Under a drone's hub hangs a shelf for two radios, and from that shelf hangs the camera's plate. Please design the shelf. Datum: its centre, y toward the nose, mm.

It hangs on four M3 spacers at (±68, ±84). Four more M3 spacers, 24 long, carry the camera's plate below, at (±52, ±56). Two radios, each 28 × 48, are taped on top at (±26, 24). On the lower plate a 44 × 26 video transmitter at (0, −38) gives off heat and needs air from above.

Leads run down past the nose and tail ends near the middle, the closest at y = 89. The camera pulls down with up to 30 N. Outdoors. Forty a year.

The load only has to travel from each inner spacer to the outer one beside it, 32 mm away. That is 7.5 N × 32 mm = 0.24 N m per corner, about 20 MPa in a 2 mm plate beside the inner spacer's hole. So stiffness and mass matter more than strength, and most of the middle can go.

I rout it from 2 mm 7075-T6 sheet, then anodise it. The plate is 152 × 184 mm over four ears that hold the outer spacers. Between the ears each side is drawn in by 10 mm. That brings the ends to y = ±82, so the leads pass 6 mm clear without a slot.

Three windows follow the equipment. The largest, 90 × 60 mm, lies over the video transmitter and gives it air. A narrow one runs between the radios, and a third lies ahead of them, so both radios keep metal under them for their tape. Every screw hole is 3.4 mm.

CAD program (build123d, mm):

```python
"""Equipment plate."""

from build123d import *

def four(x, y):
    return [(x, y), (-x, y), (-x, -y), (x, -y)]


PLATE_T = 2
M3_CLEAR = 3.4
OUTLINE_R = 6
TIER_SIZE, TIER_SPACERS, TIER_WAIST = (152, 184), four(68, 84), 10
TIER_WINDOWS = [(-36, 90, 60), (23, 18, 42), (60, 80, 14)]  # y, width and length
PAYLOAD_SPACERS = four(52, 56)


def rounded(points, radius):
    with BuildSketch() as outline:
        Polygon(*points, align=None)
        fillet(outline.vertices(), radius)
    return outline.sketch


def waisted(size, waist):
    """A four-eared plate whose sides are drawn in."""
    x, y, ear = size[0] / 2, size[1] / 2, 16
    quarter = [(x - waist, y - ear - 2 * waist), (x, y - ear), (x, y), (x - ear, y), (x - ear - 2 * waist, y - waist)]
    half = quarter + [(-u, v) for u, v in reversed(quarter)]
    return rounded(half + [(-u, -v) for u, v in half], OUTLINE_R)


with BuildPart() as plate:
    with BuildSketch():
        add(waisted(TIER_SIZE, TIER_WAIST))
        for y, width, length in TIER_WINDOWS:
            with Locations((0, y)):
                RectangleRounded(width, length, OUTLINE_R, mode=Mode.SUBTRACT)
    extrude(amount=PLATE_T)
    with Locations(*TIER_SPACERS, *PAYLOAD_SPACERS):
        Hole(M3_CLEAR / 2)

result = plate.part
```
